Six rods carry this plate, and it carries the gripper of a fast picking robot. Every gram is accelerated at 25 m/s², so keep it light. Datum: the centre, in the plane of the six ball centres.

The balls sit in pairs at 0, 120 and 240 degrees, each 50 out and 48 to either side. They are on studs that lie along the line of each pair and point outward. A stud's collar face is 24 behind its ball; behind that come a pilot of 8.98, 3 long, and an M8 thread, 16 in all. Pairs must be parallel and true within a few hundredths, since nothing adjusts them.

From below comes a tool boss: stem 15.96, flange 34 across at z = -10, four M3 threads on a 25 circle at 45 degrees, held by M3 × 14 screws from above, and a 3 mm pin at (12.5, 0), standing 4 up.

Each rod loads its ball with up to 400 N. 200 a year.

Light, stiff and exact at six faces: I mill it from 7075 plate. At 200 a year no casting pattern is needed, and the stud seats would be machined anyway.

Three lugs hold the studs. Each is 48 long, so its end faces lie 24 behind the balls, and 20 by 20 in section. Each end has a 9 H7 seat, 4 deep, and behind it an M8 thread down to 18 mm. The seats are bored on an indexer that holds the plate by its centre bore and underside, so all six refer to one datum; their faces keep within 0.03.

Between the lugs a web of 9 mm is enough, flush with the underside. Three 12 mm holes take out another 9 g. A 16 H7 bore centres the tool boss. The pin enters a slot 3.04 wide and 4 long, so it sets the angle only and does not fight the bore. The M3 × 14 screws pass the web and reach 5 mm into the boss.

The part in CadQuery (millimetres):

```python
"""Platform."""

import math
import cadquery as cq

CHAINS = (0, 120, 240)
ROD_SPACING = 96
WRIST_R = 50
THREADS = {8: (1.25, 6.8)}
CLEAR = {3: 3.4}
LEAD_IN = 0.5
STUD_L = 24
STUD_PILOT = 9
STUD_PILOT_L = 3
STUD_SEAT = ROD_SPACING / 2 - STUD_L
LUG_W, LUG_EDGE, WEB_T, WEB_BLEND, WEB_HOLE_D, WEB_HOLE_R = 20, 4, 9, 8, 12, 28
STEM_D = 16
BOSS_PCD = 25
TOOL_PIN_D = 3
BOSS_SLOT = 4
BOSS_SLOT_DEEP = 5
BOSS_SLOT_PLAY = 0.04


def polar(radius, angle):
    return radius * math.cos(math.radians(angle)), radius * math.sin(math.radians(angle))


def circle_of(pcd, count, start=45):
    return [polar(pcd / 2, start + k * 360 / count) for k in range(count)]


def turned_by(point, angle):
    return polar(math.hypot(*point), math.degrees(math.atan2(point[1], point[0])) + angle)


BOSS_DOWEL_AT = polar(BOSS_PCD / 2, 0)
BOSS_HOLES = circle_of(BOSS_PCD, 4)
THREAD_DEPTH = {"ball": 18}
INNER, OUTER = WRIST_R - LUG_W / 2, WRIST_R + LUG_W / 2


def from_axis(edge):
    return math.hypot(edge.Center().x, edge.Center().y)


def platform_outline(height):
    """Three lugs for the ball studs, joined by a web."""
    lug = [(INNER - WEB_BLEND, -STUD_SEAT), (OUTER, -STUD_SEAT), (OUTER, STUD_SEAT), (INNER - WEB_BLEND, STUD_SEAT)]
    points = [turned_by(point, chain) for chain in CHAINS for point in lug]
    return (
        cq.Workplane("XY", origin=(0, 0, -LUG_W / 2))
        .polyline(points).close().extrude(height)
        .edges("|Z").filter(lambda e: from_axis(e) < WRIST_R).fillet(WEB_BLEND)
        .edges("|Z").filter(lambda e: from_axis(e) > OUTER).fillet(1)
    )


WEB_TOP = WEB_T - LUG_W / 2
WEB_HOLES = circle_of(2 * WEB_HOLE_R, 3, 0)


def make_platform():
    lug = (
        cq.Workplane("XZ")
        .polyline([
            (INNER, WEB_TOP),
            (OUTER, WEB_TOP),
            (OUTER, LUG_W / 2 - LUG_EDGE),
            (OUTER - LUG_EDGE, LUG_W / 2),
            (INNER + LUG_EDGE, LUG_W / 2),
            (INNER, LUG_W / 2 - LUG_EDGE),
        ])
        .close()
        .extrude(STUD_SEAT, both=True)
        .intersect(platform_outline(LUG_W))
    )
    pilot_r, ball_r, core_r = STUD_PILOT / 2, 8 / 2, THREADS[8][1] / 2
    stud_bores = (
        cq.Workplane("XY", origin=(WRIST_R, STUD_SEAT, 0))
        .polyline([
            (0, 0),
            (pilot_r + LEAD_IN, 0),
            (pilot_r, -LEAD_IN),
            (pilot_r, -STUD_PILOT_L - 1),
            (ball_r, -STUD_PILOT_L - 1),
            (ball_r, -THREAD_DEPTH["ball"]),
            (core_r, -THREAD_DEPTH["ball"]),
            (core_r, -STUD_SEAT),
            (0, -STUD_SEAT),
        ])
        .close()
        .revolve(360, (0, 0), (0, 1))
        .mirror("XZ", union=True)
    )
    stem_bore = (
        cq.Workplane("XZ", origin=(0, 0, -LUG_W / 2))
        .polyline([(0, 0), (STEM_D / 2 + LEAD_IN, 0), (STEM_D / 2, LEAD_IN), (STEM_D / 2, LUG_W), (0, LUG_W)])
        .close()
        .revolve(360, (0, 0), (0, 1))
    )

    platform = platform_outline(WEB_T)
    for chain in CHAINS:
        platform = platform.union(lug.rotate((0, 0, 0), (0, 0, 1), chain))
    for chain in CHAINS:
        platform = platform.cut(stud_bores.rotate((0, 0, 0), (0, 0, 1), chain))
    return (
        platform.cut(stem_bore)
        .copyWorkplane(cq.Workplane("XY", origin=(0, 0, LUG_W / 2)))
        .pushPoints(BOSS_HOLES).hole(CLEAR[3])
        .copyWorkplane(cq.Workplane("XY", origin=(0, 0, -LUG_W / 2)))
        .pushPoints([BOSS_DOWEL_AT]).slot2D(BOSS_SLOT, TOOL_PIN_D + BOSS_SLOT_PLAY).cutBlind(BOSS_SLOT_DEEP)
        .copyWorkplane(cq.Workplane("XY", origin=(0, 0, LUG_W / 2)))
        .pushPoints(WEB_HOLES).hole(WEB_HOLE_D)
    )


result = make_platform()
```
